This is the main spring of a prosthetic foot for wearers up to 150 kg. It stores energy from the shin to the toes.

Datum: the lower bolt's axis on the shin unit's flat pad, which leans 6° back. Up the pad there is a second M10 bolt at 25 mm, and two 5 mm dowels at 12.5 mm, 7.5 either side of the middle. Pad contact ends 8.5 mm below the datum. A second blade, 6.45 mm thick at the bolts and 6.2 further down, is clamped behind this one and follows its underside to 71 mm past the instep, with a 0.25 mm film between them from the ankle on.

The toes end in two soft caps, 15.25 either side of the middle, whose slots end 159 mm forward and 104 mm below the datum. Each cap takes a tongue 17.5 wide and 3.2 thick at its tip, 19.5 deep, sloping 11.5° down. Each toe must rise 8° alone.

Walking puts up to 1,770 N on the tips, 162 mm ahead of the ankle. Up to 4,400 N may come once, but then the sole also bears at midfoot. Make 1,500 a year.

Large bending at low mass calls for carbon fibre in a thermoset epoxy. Plies of 0.15 mm run along the blade, every sixth is woven at 45°, and the faces are glass. The stack is pressed and cured to shape, then routed, drilled and reamed.

At 55 x 6.75 mm the ankle's section modulus is 418 mm³, so walking gives 1,770 x 162 / 418 = 686 MPa, with all the load on the tips. The ankle's bend is tight, 20.25 mm in radius at its inner face, which raises the stress there by 10.5%, to at most 758 MPa, against a static strength of about 1,200. That is 63%, and each step repeats it, so the life must be proved by a cyclic test of 2 million loads. The full 4,400 N on the tips alone would break it, so the midfoot support must be proved by test.

From the instep the blade thins evenly to 3.2 mm over 136 mm, as the moment falls. A slit 90 mm long and 4.5 wide frees the toes and ends in a 6 mm hole, which avoids a sharp root. Over the last 28 mm it is 13 mm wide and leaves the two 17.5 mm tongues. The bolt holes have 0.5 mm of play; the reamed dowel holes, with 0.03, locate the blade.

The part in build123d (millimetres):

```python
"""Forefoot spring.

The origin is on the ground at the heel's rear end, with x forward and z up; the datum, the lower bolt's axis on the pad, lies at x 41.2, z 115.9.
Heights on the shin count along its axis from the shin unit's lower end, 40.5 below the datum.
"""

import math
from build123d import *

LEAN = 6
SHIN_X, SHIN_Z = 65.8, 77.8
PAD_X = 20.5
BOLT_L = 25
BOLT_HOLE_D = 10.5
LOWER_BOLT_H, BOLT_SPACING = 40.5, 25
DOWEL_D = 5
DOWEL_L = 18
DOWEL_Y = 7.5
DOWEL_PLAY = 0.03
BLADE_W = 55
BLADE_TOP_W = 37
TAPER_H = 53
FOREFOOT_T, FOREFOOT_TIP_T, FOREFOOT_TOP, FOREFOOT_L = 6.75, 3.2, 74, 136
COUPLING_T = 6.2
UPRIGHT_END, OFFSET_BEND, ANKLE_BEND, INSTEP_R, SLOPE = 23, (50, -24.5), (27, 81), 73, 11.5
SLIT_W, SLIT_L, SLIT_ROOT_D, TIP_W, TIP_GAP, TIP_L, TIP_RAMP = 4.5, 90, 6, 48, 13, 28, 26
FILM_T = 0.25


def way(degrees):
    return Vector(math.cos(math.radians(degrees)), math.sin(math.radians(degrees)))


def course(start, heading, legs, aside=0):
    """The ends of each leg as (point, heading), on a line that runs so far to the left of the course."""
    point = Vector(start) + way(heading + 90) * aside
    marks = [(point, heading)]
    for leg in legs:
        if isinstance(leg, tuple):
            radius, turn = leg
            arm = math.copysign(radius, turn) - aside
            point += (way(heading + 90) - way(heading + turn + 90)) * arm
            heading += turn
        else:
            point += way(heading) * leg
        marks.append((point, heading))
    return marks


def edges_of(marks):
    """The lines and arcs between a course's marks."""
    return [Edge.make_line(a, b) if before == after else Edge.make_tangent_arc(a, way(before), b) for (a, before), (b, after) in zip(marks, marks[1:])]


def strip(one, other):
    """The side view of a spring between two courses."""
    ends = [Edge.make_line(one[k][0], other[k][0]) for k in (0, -1)]
    return Face(Wire([*edges_of(one), *edges_of(other), *ends]))


def frame_at(point, heading):
    """A place in the side view, with its x along the heading."""
    return Pos(point.X, 0, point.Y) * Rot(0, -heading, 0)


def on_shin(x, h):
    """A point of the side view, ahead of the shin axis and up it."""
    return Vector(SHIN_X, SHIN_Z) + way(LEAN) * x + way(LEAN + 90) * h


SHIN = frame_at(on_shin(0, 0), LEAN)
BOLT_HEIGHTS = (LOWER_BOLT_H, LOWER_BOLT_H + BOLT_SPACING)
DOWEL_H = LOWER_BOLT_H + BOLT_SPACING / 2
INSTEP_BEND = (INSTEP_R, 90 - LEAN - SLOPE - OFFSET_BEND[1] - ANKLE_BEND[1])
FOREFOOT_X = PAD_X + FOREFOOT_T
BOLT_SEAT_X = FOREFOOT_X + FILM_T + COUPLING_T


def blade_course(top, length, aside):
    """From a height on the shin to a length beyond the instep, beside the forefoot spring's rear face."""
    return course(on_shin(-FOREFOOT_X, top), LEAN - 90, [top - UPRIGHT_END, OFFSET_BEND, ANKLE_BEND, INSTEP_BEND, length], aside)


TOE_TIP = blade_course(FOREFOOT_TOP, FOREFOOT_L, 0)[-1][0]
TOE = frame_at(TOE_TIP, -SLOPE)
BOLT_PLACES = [SHIN * Pos(-BOLT_SEAT_X, 0, h) * Rot(0, -90, 0) for h in BOLT_HEIGHTS]
BLADE_SEAM = SHIN * Location((-FOREFOOT_X, 0, 0), (0, -90, 0))
DOWEL_PLACES = [Location((-PAD_X, side * DOWEL_Y, DOWEL_H), (0, -90, 0)) for side in (-1, 1)]
HANGING = (Align.CENTER, Align.CENTER, Align.MAX)


def forefoot_courses():
    under, over = blade_course(FOREFOOT_TOP, FOREFOOT_L, 0), blade_course(FOREFOOT_TOP, FOREFOOT_L, FOREFOOT_T)
    over[-1] = blade_course(FOREFOOT_TOP, FOREFOOT_L, FOREFOOT_TIP_T)[-1]
    return under, over


def forefoot_side():
    return strip(*forefoot_courses())


def toe_slit():
    """What is routed out between the tines, from their tips."""
    with BuildSketch() as slit:
        with BuildLine():
            Polyline((-SLIT_L, 0), (-SLIT_L, SLIT_W / 2), (-TIP_L - TIP_RAMP, SLIT_W / 2), (-TIP_L, TIP_GAP / 2), (1, TIP_GAP / 2), (1, 0))
            mirror(about=Plane.XZ)
        make_face()
        with Locations((-SLIT_L, 0)):
            Circle(SLIT_ROOT_D / 2)
    return slit.sketch


def top_taper(top):
    """How far an upright's edge is cut back, as (height on the shin, depth)."""
    return [(TAPER_H, 0), (top, (BLADE_W - BLADE_TOP_W) / 2)]


def tip_taper():
    """The same for the tines, along them from their tips."""
    return [(-TIP_L - TIP_RAMP, 0), (-TIP_L, (BLADE_W - TIP_W) / 2), (0, (BLADE_W - TIP_W) / 2)]


def edge_cutter(plane, taper):
    """What a taper along the plane's x takes off both edges of a blade."""
    half, (start, _), (end, deep) = BLADE_W / 2, taper[0], taper[-1]
    with BuildPart() as cutter:
        with BuildSketch(plane):
            Polygon(*[(x, half - depth) for x, depth in taper], (end + 1, half - deep), (end + 1, half + 1), (start, half + 1), align=None)
            mirror(about=Plane.XZ)
        extrude(amount=2 * FOREFOOT_T, both=True)
    return cutter.part


def upright_cutter(top):
    """The taper of an upright, and its holes for bolts and dowels."""
    with BuildPart() as cutter:
        add(edge_cutter(Plane(BLADE_SEAM), top_taper(top)))
        with Locations(*BOLT_PLACES):
            Cylinder(BOLT_HOLE_D / 2, BOLT_L, align=HANGING)
        with Locations(*[SHIN * place for place in DOWEL_PLACES]):
            Cylinder((DOWEL_D + DOWEL_PLAY) / 2, 2 * DOWEL_L)
    return cutter.part


with BuildPart() as spring:
    with BuildSketch(Plane.XZ):
        add(forefoot_side())
    extrude(amount=BLADE_W / 2, both=True)
    with BuildSketch(Plane(TOE)):
        add(toe_slit())
    extrude(amount=FOREFOOT_T, both=True, mode=Mode.SUBTRACT)
    add([upright_cutter(FOREFOOT_TOP), edge_cutter(Plane(TOE), tip_taper())], mode=Mode.SUBTRACT)

result = spring.part
```
